Each side of a small indoor robot stands on one lengthwise member, ten a year, which links the front cross tube to a castor. Take the rear face of that cross tube as zero; it is 25 mm square, with its underside 62 mm above the floor. A post of 25 mm square tube stands on the member from 63 to 88 mm, and a hollow leg of the same tube rises at the rear end, its back face at 328 mm; cross tubes of the same size meet its inner face at 100 and 315.5 mm. The castor's M8 x 15 stem stands at 293 mm, and its seat is 60 mm above the floor. The wheel axle lies at 32 mm; it brings 88 N upward and 9 N m of motor torque, and the castor brings up to 88 N when the robot is rocked back. The frame is welded and then painted.

I use the same 25 mm square steel tube as the neighbours, with a 1.2 mm wall. The worst bending is near the front: 9 N m plus 88 N x 32 mm makes 11.8 N m, about 14 MPa.

The front end is sawn square to butt on the cross tube. The rear end is mitred at 45 degrees to meet the leg, so no open tube end shows at the back. That makes the underside 328 mm long and the top 303 mm.

A 1.2 mm wall can't hold an M8 thread, so an 11 mm hole in the underside at 293 mm takes a blind rivet nut. Its 1.5 mm head and a 0.5 mm levelling shim fill the 2 mm between rail and castor. Until the nut is set, after painting, the hole also vents the rail, and the leg through the open mitre.

The model, in FreeCAD:

```python
"""Base rail: x runs back from the front cross tube's rear face, and y up, so the near wall is the underside.

NOSE_Y, CASTOR_Y and REAR_Y count from the post's front face, 63 mm behind that zero.
"""

import math
import FreeCAD as App
import Part
from FreeCAD import Vector

SIDES = (-1, 1)  # the near wall, at -y, and the far one
RIVET_NUTS = {3: (5, 8, 0.8, 6.9, 3.7, 3.7), 8: (11, 16, 1.5, 12.9, 8, 9)}
TUBE = 25
WALL = 1.2
INSIDE_R = 0.8
HALF = TUBE / 2
NOSE_Y = -88
REAR_Y = 265
CASTOR_Y = 230
RAIL_Y = NOSE_Y + TUBE
BASE_RAIL = (REAR_Y - HALF - RAIL_Y, 0, -45, [(CASTOR_Y - RAIL_Y, RIVET_NUTS[8][0], 0)])


def rounded_bar(length, size, radius):
    """Square bar along x from -TUBE, with its long edges rounded."""
    bar = Part.makeBox(length, size, size, Vector(-TUBE, -size / 2, -size / 2))
    return bar.makeFillet(radius, [e for e in bar.Edges if e.BoundBox.XLength > length / 2])


def tube(length, start, end, holes, wall=WALL):
    """Square tube along x. A mitre moves the cut by tan(mitre) x y; the near wall is at -y."""
    stock = length + 2 * TUBE
    part = rounded_bar(stock, TUBE, INSIDE_R + wall).cut(rounded_bar(stock, TUBE - 2 * wall, INSIDE_R))

    corners = []
    for x, mitre, ys in ((0, start, (TUBE, -TUBE)), (length, end, (-TUBE, TUBE))):
        for y in ys:
            corners.append(Vector(x + math.tan(math.radians(mitre)) * y, y, -TUBE))
    outline = Part.makePolygon(corners + corners[:1])
    part = part.common(Part.Face(outline).extrude(Vector(0, 0, 2 * TUBE)))

    for x, *walls in holes:
        for s, d in zip(SIDES, walls):
            if d:
                part = part.cut(Part.makeCylinder(d / 2, HALF, Vector(x, s * HALF, 0), Vector(0, -s, 0)))
    return part


result = tube(*BASE_RAIL)
Part.show(result)
```
